This plate carries a mask aligner's wafer chuck on three hardened 9.96 mm balls, without play or strain. Datum: its underside and centre, y to the back.

Ball centres lie 2 mm below, at radius 88 mm, at 90°, 225° and 315°. Their retaining springs need M3 threads at (−22, 88) and (±46.7, −77.8).

With the lift down, the chuck's flat underside is 10 mm up. The plate then rises into a 212 mm opening, takes the chuck, holds it by vacuum (0.08 MPa) against a 120 N pull, and presses with up to 200 N. The chuck's holes, up to 3 mm wide, need M5 ports from below: wafer vacuum at 60°, radii 30 and 65 (one shared port); contact vacuum at 125°, radius 48; seal at 43°, radius 57.5.

Microscopes look through x = ±8 to ±94, y = ±10. Glass recesses in the chuck reach 2.7 mm further. Clean room; 50 yearly.

Three balls locate a plate exactly if they stop six movements and no more. I give them a 90° cone, a vee that points to the cone, and a flat.

The plate is 6061-T6, 206 mm in diameter, which leaves 3 mm all round in the opening. At 8 mm thick it clears the lowered chuck by 2 mm and keeps 3 mm of metal over the cone. It is milled, and lapped on top to seal against the chuck.

Two vacuum arcs, 8 mm wide and 0.5 mm deep, lie on a 160 mm circle. They hold 2 x 209 x 8 mm² x 0.08 MPa = 267 N. They stop 4 mm short of the glass recesses, and a 2 mm groove joins them between the two viewing slots. The springs' threads run through the plate, but outside the arcs, so they do not leak.

A 7 mm wide groove leads from one port to both wafer holes.

The part in build123d (millimetres):

```python
"""Levelling plate. The chuck's lapped underside seals on its lapped top."""

import math
from copy import copy
from build123d import *

UP = (0, 0, 1)
DOWN = (0, 0, -1)
RIGHT = (1, 0, 0)
BACK = (0, 1, 0)
ORIGIN = (0, 0, 0)
SIDES = (-1, 1)
CUT = Mode.SUBTRACT
PITCH = {3: 0.5, 4: 0.7, 5: 0.8, 6: 1, 8: 1.25, 12: 1.75}
SCREW_LENGTHS = (6, 8, 10, 12, 16, 20, 25, 30, 35, 40, 45, 50, 55, 60, 65, 70)


class Span:
    """The room that a piece takes: (from, to) along each axis, or one number for that much to both sides."""

    def __init__(self, x, y, z):
        self.x, self.y, self.z = (tuple(sorted(a)) if isinstance(a, tuple) else (-a, a) for a in (x, y, z))
        (self.x0, self.x1), (self.y0, self.y1), (self.z0, self.z1) = self.x, self.y, self.z
        self.xm, self.ym, self.zm = (sum(a) / 2 for a in (self.x, self.y, self.z))
        self.size = self.dx, self.dy, self.dz = tuple(b - a for a, b in (self.x, self.y, self.z))
        self.origin = (self.xm, self.ym, self.z0)


class Screws:
    """A pattern of screws. The points lie on the tapped face, way points to the heads, grip is what they clamp, sink the counterbore."""

    def __init__(self, d, points, way, grip, sink=0, bite=None, head="Cap", length=None):
        self.d, self.grip, self.sink, self.head = d, grip, sink, head
        self.length = length or next(n for n in SCREW_LENGTHS if n >= grip + (bite or 1.4 * d))
        self.seats = [facing(point, way) for point in points]

    def on(self, *places):
        """The same pattern at each of these places."""
        moved = copy(self)
        moved.seats = [place * seat for place in places for seat in self.seats]
        return moved


def buttons(points, way, grip=2, d=4, bite=None):
    return Screws(d, points, way, grip, bite=bite, head="Button")


def facing(point, way, across=None):
    """A place whose z axis points that way."""
    return Plane(point, x_dir=across or (BACK if abs(Vector(way).normalized().X) > 0.999 else Vector(way).cross(Vector(RIGHT)).cross(Vector(way))), z_dir=way).location


SMALL_PORT = (5, PITCH[5], 3.5)
RAM_Z = (808, 873)
HEAD_H = 18
PIN_R = 88
PIN_D = 10
PIN_TURNS = [Rot(0, 0, a) * Pos(PIN_R, 0, HEAD_H) for a in (90, 225, 315)]  # the front ones clear the bottom microscopes with all axes at their ends
PIN_BALL = 46
LEVELLING_Z, LEVELLING_D, LEVELLING_T = 939, 206, 8
LEVELLING_BALLS = [turn * Pos(0, 0, PIN_BALL + RAM_Z[1] - LEVELLING_Z) for turn in PIN_TURNS]
LEAF = Span((-5, 27), 7, (-0.8, 0))
LEAVES = [Pos(0, 0, -HEAD_H) * turn * Rot(0, 0, a) for turn, a in zip(PIN_TURNS, (90, 90, -90))]
LEAF_SCREW = buttons([(22, 0, 0)], DOWN, LEAF.dz, 3)
VIEW_SLOTS = [Span((8 * side, 94 * side), 10, 20) for side in SIDES]
VEE_DEPTH, VEE_LENGTH = LEVELLING_BALLS[0].position.Z + (PIN_D - 0.04) / math.sqrt(2), 4  # the plate lies on a cone, a vee that points to it, and a flat
CONE, VEE = (facing((ball.position.X, ball.position.Y, 0), UP, LEVELLING_BALLS[0].position - LEVELLING_BALLS[1].position) for ball in LEVELLING_BALLS[:2])
SEAT_GROOVE = (160, 8)  # middle and width; its vacuum holds the chuck on the plate with at least 267 N
INNER_GROOVES, OUTER_GROOVES = (36, 60, 84), (130, 184)
SEAL_GROOVE = (109, 121)
VACUUM_GROOVE = (2, 0.5)
WAFER_PORT, CONTACT_PORT, SEAT_PORT, TRANSPORT_PORT = (Rot(0, 0, angle) * Pos(r, 0, 0) for angle, r in ((60, 60), (125, 48), (130, SEAT_GROOVE[0] / 2), (13, 113.5)))
SEAL_PORT = Rot(0, 0, 43) * Pos(sum(SEAL_GROOVE) / 4, 0, 0)
PLATE_PORTS = [WAFER_PORT, CONTACT_PORT, SEAT_PORT, SEAL_PORT]
INNER_FEED, OUTER_FEED = (Pos(WAFER_PORT.position.normalized() * d / 2) for d in (INNER_GROOVES[1], OUTER_GROOVES[0]))


def outline_face(points):
    """A face through corners (u, v) or (u, v, radius)."""
    with BuildSketch() as sketch:
        with BuildLine():
            Polyline(*[p[:2] for p in points], close=True)
        make_face()
        for u, v, radius in (p for p in points if len(p) > 2 and p[2]):
            fillet(sketch.vertices().sort_by_distance((u, v, 0))[0], radius)
    return sketch.face()


def prism(axis, points, ends, mode=Mode.ADD):
    """An outline extruded along an axis. Its corners are (y, z) along X, (x, z) along Y and (x, y) along Z."""
    plane, way = {"X": (Plane.YZ.offset(ends[0]), RIGHT), "Y": (Plane.XZ.offset(-ends[0]), BACK), "Z": (Plane.XY.offset(ends[0]), UP)}[axis]
    add(Solid.extrude(plane * outline_face(points), Vector(way) * (ends[1] - ends[0])), mode=mode)


def block(span, radius=0, axis="Z", mode=Mode.ADD):
    """A box, with its edges along one axis rounded."""
    (u0, u1), (v0, v1), ends = {"X": (span.y, span.z, span.x), "Y": (span.x, span.z, span.y), "Z": (span.x, span.y, span.z)}[axis]
    if radius:
        prism(axis, [(u0, v0, radius), (u1, v0, radius), (u1, v1, radius), (u0, v1, radius)], ends, mode)
    else:
        blocks([span], mode)


def blocks(spans, mode=Mode.ADD):
    add([Solid.make_box(*s.size, Plane((s.x0, s.y0, s.z0))) for s in spans], mode=mode)


def pocket(span, radius=0, axis="Z"):
    block(span, radius, axis, CUT)


def rod(d, ends, places=(ORIGIN,), way=UP, mode=Mode.ADD):
    """Cylinders from one end to the other, measured from each point that way, or along each place's z axis."""
    places = [p if isinstance(p, Location) else facing(p, way) for p in places]
    add([Solid.make_cylinder(d / 2, ends[1] - ends[0], Plane(p * Pos(0, 0, ends[0]))) for p in places], mode=mode)


def bore(d, ends, places=(ORIGIN,), way=UP):
    rod(d, ends, places, way, CUT)


def tap(*patterns, through=0):
    """Tapped holes for these screws: the thread runs two pitches past the tip and the drill two further, or right through a plate that thick."""
    for screws in patterns:
        pitch = PITCH[screws.d]
        depth = through or screws.length - screws.grip + 2 * pitch
        bore(screws.d, (-depth, 0), screws.seats)
        if not through:
            bore(screws.d - pitch, (-depth - 2 * pitch, -depth), screws.seats)


def groove_arcs(d, wide):
    """A front and a rear vacuum groove, which stop short of the viewing slots."""
    short = math.degrees(math.asin((VIEW_SLOTS[0].dy + 6 + 2 * wide) / d))
    with BuildSketch(mode=Mode.PRIVATE) as sketch:
        for start in (short, 180 + short):
            SlotArc(Edge.make_circle(d / 2, start_angle=start, end_angle=start + 180 - 2 * short), wide)
    return sketch.sketch_local


wide, deep = VACUUM_GROOVE
seat = groove_arcs(*SEAT_GROOVE)
with BuildPart() as part:
    rod(LEVELLING_D, (0, LEVELLING_T))
    for slot in VIEW_SLOTS:
        pocket(slot, 8)
    with BuildSketch(Plane.XY.offset(LEVELLING_T)):
        add(seat)
        SlotCenterToCenter(SEAT_GROOVE[0], wide, rotation=90)
        SlotCenterPoint((INNER_FEED.position + OUTER_FEED.position) / 2, OUTER_FEED.position, SMALL_PORT[0] + 2)
    extrude(amount=-deep, mode=CUT)
    with Locations(CONE):
        Cone(VEE_DEPTH, 0, VEE_DEPTH, align=(Align.CENTER, Align.CENTER, Align.MIN), mode=CUT)
    with BuildSketch(Plane(VEE)):
        SlotCenterToCenter(VEE_LENGTH, 2 * VEE_DEPTH)
    extrude(amount=VEE_DEPTH - 0.05, taper=45, mode=CUT)
    bore(PIN_D + 1, (0, PIN_D / 2), LEVELLING_BALLS[2:])
    bore(SMALL_PORT[0], (0, LEVELLING_T), PLATE_PORTS)
    tap(LEAF_SCREW.on(*LEAVES), through=LEVELLING_T)

result = part.part
```
